Design the pressure tube of an air cylinder in which a piston with a rubber seal and a 24.75 mm plastic guide ring slides 75.4 mm. The running bore is 25 mm. At each end the tube stops against a collar 26.5 mm across; the two collars are 156.5 mm apart. From each collar inward, the cap has a 22.2 mm groove for 1 mm, then a cone up to its 24.96 mm spigot at 3.9 mm, and an O-ring centred at 5.7 mm. The tube must hold both caps for good against 1.5 MPa proof pressure and stop blows of up to 1400 N. During assembly it slides over the piston seal, which is up to 25.8 mm across, and over the O-rings at 25.6 mm. Machine shops are damp, and the bore is greased once. Volume: 20,000 a year.

A drawn tube already has the bore the seal needs, so I cut cold-drawn 304 to length, face it, polish it and leave the bore as drawn. Stainless needs no coating, which rolling could crack.

The wall is 0.75 mm. At proof pressure the hoop stress is 1.5 x 25 / (2 x 0.75) = 25 MPa, and a wall this thin can still be rolled inward.

Both ends are alike. Before rolling, a 20° lead-in, 1.4 mm long, opens each mouth to 26 mm, wider than the seal and O-rings. With the caps in place, each end is rolled down to 23.8 mm outside. It then lies in the cap's groove and grips the cone, with no screws. A blow of 1400 N pulls on about 51 mm² there, which gives 27 MPa. The harder test is the cone spreading the rolled end. It rises 1.4 mm in 2.9 mm, so without friction the blow presses outward with 1400 x 2.9 / 1.4 = 2900 N all round. That puts 2900 / 2π = 460 N of hoop tension on the end's section of about 2.8 mm², or 165 MPa. Even annealed 304 yields only at about 205 MPa, so the end holds, but with a margin of just 1.2 before counting friction and the hardening from drawing and rolling. The 1 mm radius at the foot of the cone is the roller's edge. The joint can't be opened again.

The model, in FreeCAD:

```python
"""Barrel. The tube as rolled onto the caps."""

import math
import FreeCAD as App
import Part
from FreeCAD import Vector

BORE = 25
BODY_L = 187  # rear face to mounting shoulder
SEAL_LEAD = 20  # degrees, on the ends that pass a seal
REAR_L = 15
FRONT_L = 14.5
COLLAR_L = 0.5  # as wide as the barrel, whose end stops on it
CONE_Z = 4.4  # top of the groove's slope
BARREL_D = 26.5
NECK_D = 23.8
NECK_WALL = 0.8  # rolling thickens the wall a little
NECK_Z, KNEE_Z = 1.5, 4  # foot and top of the cone, from the cap's face
ROLL_R = 1  # the roller's edge
CREASE_H, CREASE_L = 0.3, 0.2  # the step that it leaves at the top of the cone
BARREL_LEAD = 1.4  # before rolling it opens the bore to 26, over the piston seal's 25.8 and the O-rings' 25.6
FRONT_Y = BODY_L - FRONT_L
BARREL_L = FRONT_Y - REAR_L - 2 * COLLAR_L
GROOVE_D = NECK_D - 2 * NECK_WALL


def slope(length, degrees):
    return length * math.tan(math.radians(degrees))


def half_section(*corners):
    """A half section to revolve about Z, from its corners (diameter, z)."""
    points = [Vector(d / 2, 0, z) for d, z in corners]
    return Part.Face(Part.makePolygon(points + points[:1]))


def rims(shape, d, *heights):
    """The circular edges about Z of that diameter at those heights."""
    circles = [e for e in shape.Edges if isinstance(e.Curve, Part.Circle)]
    return [e for e in circles if abs(2 * e.Curve.Radius - d) < 1e-3 and any((e.Curve.Center - Vector(0, 0, z)).Length < 1e-3 for z in heights)]


neck, knee = NECK_Z - COLLAR_L, KNEE_Z - COLLAR_L
end = [(BORE, CONE_Z - COLLAR_L), (GROOVE_D, neck), (GROOVE_D + 2 * slope(BARREL_LEAD, SEAL_LEAD), 0),
       (NECK_D, 0), (NECK_D, neck), (BARREL_D - 2 * CREASE_H, knee - CREASE_L), (BARREL_D, knee)]
section = half_section(*end, *[(d, BARREL_L - z) for d, z in reversed(end)])
barrel = section.revolve(Vector(0, 0, 0), Vector(0, 0, 1), 360)
barrel = barrel.makeFillet(ROLL_R, rims(barrel, NECK_D, neck, BARREL_L - neck))

result = barrel
Part.show(result)
```
